A camera figure's head turns 355 degrees on this hub, 50,000 a year, which carries 50 N pressed down, keeps the head on when lifted, and stops a 1 N m twist. On the pan axis, with z from the floor and y backwards, a motor shaft 5 mm thick with flats 3 mm across from z = 98 ends at z = 104; a washer 10 mm wide lies with its top at z = 97.9 inside an 11.2 mm ring that reaches z = 101; a fixed collar bored 15.3 mm spans z = 118 to 123.6; and a fixed tooth at the back, 0.95 mm wide at radius 21.7, points inwards to radius 21.05 from z = 115.4 to a ceiling at 121.6, with posts beyond radius 22.8. The head's frame sits at z = 128 with a 15.05 mm pilot ring, a 2.2 mm dowel at y = -4.8 and 2.2 x 9.5 mm screws at x = ±4.7, and a 3.2 mm cable must pass from it down to the space round the hub.

The hub runs in plastic bearings and is pressed on a shaft, so acetal is the choice: it slides dry and springs a little.

- A 15 mm journal runs in the collar, and an 11 mm foot in the ring. The shaft's round has 0.2 mm of play a side against about 0.1 at the foot, so the ring takes side loads along the flats before the round touches. Across the flats the socket is tight, and a side load pushes the shaft over by about 0.1 mm before the ring bears.
- The socket is 0.08 mm tight over the last 3 mm of the flats, behind a tapered lead-in. This removes backlash without a screw.
- A 22 mm flange sits 0.6 mm under the collar and holds the head on.
- An arm on the flange carries the stop tooth, 5.4 mm high. At 1 N m it sees 46 N, about 23 MPa at its 1.5 mm root.
- A 4.8 mm slot, open at the back, lets the cable be laid in with its plugs already on. Its mouth flares to spare the sleeve.

The mould parts at the flange, so the journal has no seam.

The model, in CadQuery:

```python
"""Neck hub."""

import math
import cadquery as cq

WALL = 2.0
DRAFT = 0.6
PRESS = 0.08  # across the flats of a motor's shaft
NECK_D = 15
SMALL = (2.2, 1.75, 2.5, 4.6, 4.8)
SHAFT_D = 5
SHAFT_L = 10
FLATS = 3
FLATS_L = 6
FLATS_GRIP = 3
PAN = 355
PLATE_TOP = 123.6
COLLAR_Z = 118
HUB_TOP, HUB_FLANGE_D, HUB_STEM, HUB_SLOT, HUB_SLOT_Z, HUB_SCREW_X = 128, 22, 11, 4.8, 107, 4.7
HUB_FLOAT = 0.6
SHAFT_PLAY = 0.2
STOP_R, STOP_LAP, STOP_GAP, STOP_FLANK, STOP_W = 21.7, 1.3, 0.35, 15, 10  # two teeth, which fill what the pan leaves of a turn
DOWEL_Y, DOWEL_D = -4.8, 2.2
PAN_MOTOR_Z = 94
THRUST_RING = (10, 5.3, 1)
THRUST_Z = 96.9
tan = lambda degrees: math.tan(math.radians(degrees))
both_sides = lambda half: [*half, *((-u, v) for u, v in reversed(half) if u)]
SIDES = (1, -1)


def cone(d, z0, z1, grow, x=0, y=0):
    length, way = abs(z1 - z0), 1 if z1 > z0 else -1
    return cq.Solid.makeCone(d / 2, d / 2 + grow * length * tan(DRAFT), length, cq.Vector(x, y, z0), cq.Vector(0, 0, way))


def lead_in(d, z, way=-1, x=0, size=0.3):
    """The chamfer at the mouth of a bore that runs that way from z."""
    return cq.Solid.makeCone(d / 2 + size + 0.1, d / 2 - 0.1, size + 0.2, cq.Vector(x, 0, z - 0.1 * way), cq.Vector(0, 0, way))


def shaft_socket(motor_z, mouth, play):
    """For a stepper's shaft: a taper leads its flats into a land that is pressed on them; its round sides keep play."""
    land, floor = SHAFT_L - FLATS_GRIP, SHAFT_L + 0.7
    half = [(FLATS / 2 + 0.3, mouth - 1), (FLATS / 2 + 0.3, mouth), ((FLATS - PRESS) / 2, land), ((FLATS - PRESS) / 2, floor)]
    bore = cq.Workplane("XY", origin=(0, 0, motor_z)).circle(SHAFT_D / 2 + play).extrude(floor + 1)
    return (
        cq.Workplane("YZ", origin=(0, 0, motor_z))
        .polyline(both_sides(half)).close()
        .extrude(SHAFT_D, both=True)
        .intersect(bore)
    )


HUB_FOOT, HUB_FLANGE_Z = THRUST_Z + THRUST_RING[2], COLLAR_Z - HUB_FLOAT


def stop_tooth(out):
    """Half of a tooth on +y, from its tip to its root; out is 1 if it points away from the axis."""
    half = STOP_R * math.radians(360 - PAN) / 4
    return [(half - rise * tan(STOP_FLANK), STOP_R + out * rise) for rise in (STOP_LAP / 2, -STOP_LAP / 2 - STOP_GAP)]


def hub_slot():
    """The harness is laid into it from behind; its mouth flares, so that no sharp edge chafes the sleeve."""
    half = HUB_SLOT / 2
    points = both_sides([(half, -half), (half, 2.6), (half + 0.9, 4.8), (half + 0.9, 18)])
    outline = cq.Sketch().polygon([*points, points[0]]).vertices().fillet(half - 0.4)
    down = cq.Plane(origin=(0, 0, HUB_TOP + 1), xDir=(-1, 0, 0), normal=(0, 0, -1))
    return cq.Workplane(down).placeSketch(outline).extrude(HUB_TOP + 1 - HUB_SLOT_Z, taper=DRAFT)


mouth = SHAFT_L - FLATS_L + 0.5
tip, root = ((x, -y) for x, y in stop_tooth(1))
rim = [tip, root, (STOP_W / 2, root[1] + 0.65)]

stop = (
    cq.Workplane("XY", origin=(0, 0, HUB_FLANGE_Z))
    .polyline(both_sides([*rim, (STOP_W / 2, root[1] + 2.4)])).close()
    .extrude(PLATE_TOP - WALL - HUB_FLOAT - 0.2 - HUB_FLANGE_Z, taper=DRAFT)
)
hub = (
    cq.Workplane("XY", origin=(0, 0, HUB_FLANGE_Z))  # the flange that keeps the head on, with the stop's arm
    .circle(HUB_FLANGE_D / 2)
    .extrude(-WALL)
    .polyline(both_sides([*rim, (8, -7)])).close()
    .extrude(-WALL)
    .union(stop)
    .union(cq.Workplane(obj=cone(NECK_D + 0.06, HUB_FLANGE_Z, HUB_TOP, -1)))
    .union(cq.Workplane(obj=cone(HUB_STEM, HUB_FOOT, HUB_FLANGE_Z - 1, 1)))
    .faces(">Z or <Z").edges().chamfer(0.3)
    .cut(hub_slot())
    .cut(cq.Workplane(obj=cone(DOWEL_D + 0.25, HUB_TOP + 1, HUB_FLANGE_Z - 0.5, -1, y=DOWEL_Y)))
)
for s in SIDES:
    hub = hub.cut(cq.Workplane(obj=cone(SMALL[1], HUB_TOP + 0.5, HUB_TOP - 11, -1, x=s * HUB_SCREW_X)))
    hub = hub.cut(cq.Workplane(obj=lead_in(SMALL[1], HUB_TOP, x=s * HUB_SCREW_X)))

shaft_mouth = cq.Workplane("XY", origin=(0, 0, PAN_MOTOR_Z)).circle(SHAFT_D / 2 + SHAFT_PLAY).extrude(mouth)
hub = (
    hub.cut(shaft_socket(PAN_MOTOR_Z, mouth, SHAFT_PLAY))
    .cut(shaft_mouth)
    .cut(cq.Workplane(obj=lead_in(SHAFT_D + 2 * SHAFT_PLAY, HUB_FOOT, 1)))
)

result = hub
```
